After a motor change, a technician brings each joint of a robot arm back to zero by eye, then calibrates it. Five joints need a pair of matching marks, one on each side of the joint.

- Each mark sits on a machined pad of at least 20 × 10 mm, with two M3 threads 13 mm apart and 6 mm deep.
- Button-head screws, 5.7 mm across, hold it.
- The marks of a pair lie up to 18 mm apart, some at right angles to each other, at 48 to 183 mm from the joint's axis.
- They must agree to 0.25° or better at the smallest radius.
- The line must stay readable for the robot's life, through weld spatter, grease and wiping.
- One design serves all places: 3,000 a year.

Printed or painted lines would wear off, so the line is engraved in stainless 304. The outline is laser-cut, and the bare steel needs no coating.

The plate is 20 × 8 × 1 mm. It fills the shortest pad from end to end and leaves 1 mm on each side of the narrowest. The tick is 0.2 mm wide, 0.3 mm deep and 7 mm long, across the middle. At 48 mm radius its width is 0.2 / 48 = 0.24°, just inside the limit; at 183 mm it is 0.06°.

The holes are 3.1 mm, closer than usual for M3, so a mark can move by only 0.05 mm either way. From one side to the other that is still 0.1 mm, or 0.12° at 48 mm, which on top of the line's 0.24° would pass the limit. A mark is therefore refitted with its joint at the calibrated zero, and lined up with its mate before the screws are tightened. At ±6.5 mm the screw heads stay 3.6 mm clear of the tick. The corners are rounded to 1.5 mm for wiping hands.

The part in FreeCAD (millimetres):

```python
"""Zero mark."""

import FreeCAD as App
import Part
from FreeCAD import Vector

MARK_SIZE, MARK_HOLES, TICK = (20, 8, 1), (-13 / 2, 13 / 2), (0.2, 7, 0.3)  # J1 to J5 are at zero when two such ticks line up


def block(wide, high, t, z):
    """A box centred on the Z axis, with its underside at z."""
    return Part.makeBox(wide, high, t, Vector(-wide / 2, -high / 2, z))


def zero_mark():
    wide, high, t = MARK_SIZE
    plate = block(wide, high, t, 0)
    corners = [e for e in plate.Edges if e.BoundBox.ZLength > t / 2]
    plate = plate.makeFillet(1.5, corners)
    screws = [Part.makeCylinder(3.1 / 2, t + 0.4, Vector(x, 0, -0.2)) for x in MARK_HOLES]
    return plate.cut(screws)


tick = block(*TICK, MARK_SIZE[2] - TICK[2])
mark = zero_mark().cut(tick)

result = mark
Part.show(result)
```
